At the free end of a 545 mm transfer beam, a block has to carry the ball screw's 22 x 7 mm bearing and let it move lengthwise as the parts warm up. From the screw's axis, the beam's end face reaches 16 mm forward, 44 back and 29 up and down, and 2 mm cover strips lie on its front. It has M3 threads 9 in front at 24.5 above and below, and 39 behind at 16 above and below. Two 4 mm dowels stand 6 mm proud, 20 behind and 25 above and below; their spacing varies by 0.03. The bearing starts 5.7 mm from the beam. Two rubber bumpers, 8 mm thick and 10 long, sit 16.5 above and below the axis, must stand 8 mm proud, and together take up to 900 N. The bearing is oiled from the front. An 11 mm cover closes the block's outer side, and its M3 screws pass through the block into the beam. The beam's support lies against the beam's underside and, with a lip 3 mm high, against its back; it reaches 2 mm past the end face. Yearly need: 20.

The bearing must float, so its bore is a plain 22 mm hole right through, with no shoulder. A thickness of 14 mm covers the bearing, which ends at 12.7, and leaves 1.3 mm outward. Steel and aluminium part by only 545 x 11.5e-6 x 20 = 0.13 mm over 20 K.

The block is milled from 6061 to the beam's outline plus the 2 mm strips, but with its underside and back set in by 0.5 mm. Flush with the beam, these two faces would touch the last 2 mm of the support with no clearance, and a block that stands slightly proud would keep the beam off its seat. The lower dowel enters a round hole. The upper one enters a slot 4.02 wide and 5.02 long, so the spacing may vary while the block stays square.

Recesses 2 mm deep hold the 10 mm bumpers at 8 proud. They leave 16.5 - 4.25 - 11 = 1.25 mm of wall to the bore, and the bumpers press on the floor of the recess. A 5 mm hole from the front, halfway through the thickness, breaks into the bore for oil and takes a plug.

CAD program (build123d, mm):

```python
"""End block."""

from build123d import *

def grid(us, vs):
    return [(u, v) for u in us for v in vs]


def row(pitch, count, middle=0):
    return [middle + pitch * (k - (count - 1) / 2) for k in range(count)]


CLEAR = {3: 3.4, 4: 4.5, 5: 5.5, 6: 6.6, 8: 9}  # ISO 273 medium
LEAD_IN = 0.3
CENTRE = [(0, 0)]
BEAM_FRONT = -16
BEAM_BACK = 44
BEAM_HALF = 29
SUPPORT_GAP = 0.5  # underside and back stay clear of the beam's support, which reaches 2 past the beam
BEAM_END_HOLES = grid([-9], row(49, 2)) + grid([39], row(32, 2))
BEAM_END_DOWELS = grid([20], row(50, 2))
BEAM_DOWEL_SHIFT = 1  # the upper dowel stands in a short slot of the block
STRIP_T = 2
END_BLOCK_T = 14
OIL_HOLE = [(END_BLOCK_T / 2, 0)]  # plugged; it leads to the seat of the floating bearing
BUMPER_AT = grid([0], row(33, 2))
BUMPER_D = 8
BUMPER_SINK = (5, 2)
SIDES = {"+X": (1, 0, 0), "-X": (-1, 0, 0), "+Y": (0, 1, 0), "-Y": (0, -1, 0), "+Z": (0, 0, 1), "-Z": (0, 0, -1)}
HIGH = (Align.CENTER, Align.CENTER, Align.MAX)
CUT = Mode.SUBTRACT


def spots(side, level, points=CENTRE, frame=Pos()):
    """Places on the face that looks toward side, each with its z pointing out of that face. points: the other two coordinates."""
    k = "XYZ".index(side[1])
    return [frame * Plane((*p[:k], level, *p[k:]), x_dir=(0, 1, 0) if k == 0 else (1, 0, 0), z_dir=SIDES[side]).location for p in points]


def about(size, middle=0):
    return (middle - size / 2, middle + size / 2)


def drill(places, d, depth):
    with Locations(*places):
        Cylinder(d / 2, depth, align=HIGH, mode=CUT)


def seat(places, d, depth):
    """An H7 bore with its lead-in."""
    drill(places, d, depth)
    with Locations(*places):
        Cone(d / 2, d / 2 + LEAD_IN, LEAD_IN, align=HIGH, mode=CUT)


def slot(places, width, shift, depth, angle=0):
    with BuildSketch(*[Plane(place) for place in places]) as sketch:
        SlotCenterToCenter(shift, width, rotation=angle)
    extrude(sketch.sketch, -depth, mode=CUT)


def hole_and_slot(places, d, depth, angle=0, shift=2):
    """Seats for two dowels, whose distance need not be exact."""
    seat(places[:1], d, depth)
    slot(places[1:], d + 0.02, shift, depth, angle)


def outline(corners, plane=Plane.XY):
    """A sketch through corners (u, v) or (u, v, radius)."""
    with BuildSketch(plane) as sketch:
        with BuildLine():
            Polyline(*[c[:2] for c in corners], close=True)
        make_face()
        for u, v, radius in [c for c in corners if len(c) == 3 and c[2]]:
            fillet(sketch.vertices().sort_by_distance((u, v, 0))[0], radius)
    return sketch.sketch


def oblong(us, vs, radius=0, plane=Plane.XY):
    return outline([(us[0], vs[0], radius), (us[1], vs[0], radius), (us[1], vs[1], radius), (us[0], vs[1], radius)], plane)


def beam_end(back, x, gap=0):
    """The beam's outline with its cover strips, set in by gap at the underside and back."""
    return oblong((BEAM_FRONT - STRIP_T, back - gap), about(2 * BEAM_HALF - gap, gap / 2), 1, Plane.YZ.offset(x))


with BuildPart() as part:
    extrude(beam_end(BEAM_BACK, 0, SUPPORT_GAP), END_BLOCK_T)
    seat(spots("+X", END_BLOCK_T), 22, END_BLOCK_T)
    drill(spots("+X", END_BLOCK_T, BEAM_END_HOLES), CLEAR[3], END_BLOCK_T)
    hole_and_slot(spots("-X", 0, BEAM_END_DOWELS), 4, 7.5, 90, BEAM_DOWEL_SHIFT)
    drill(spots("-X", 0, BUMPER_AT), BUMPER_D + 0.5, BUMPER_SINK[1])
    drill(spots("-Y", BEAM_FRONT - STRIP_T, OIL_HOLE), 5, 10)

result = part.part
```
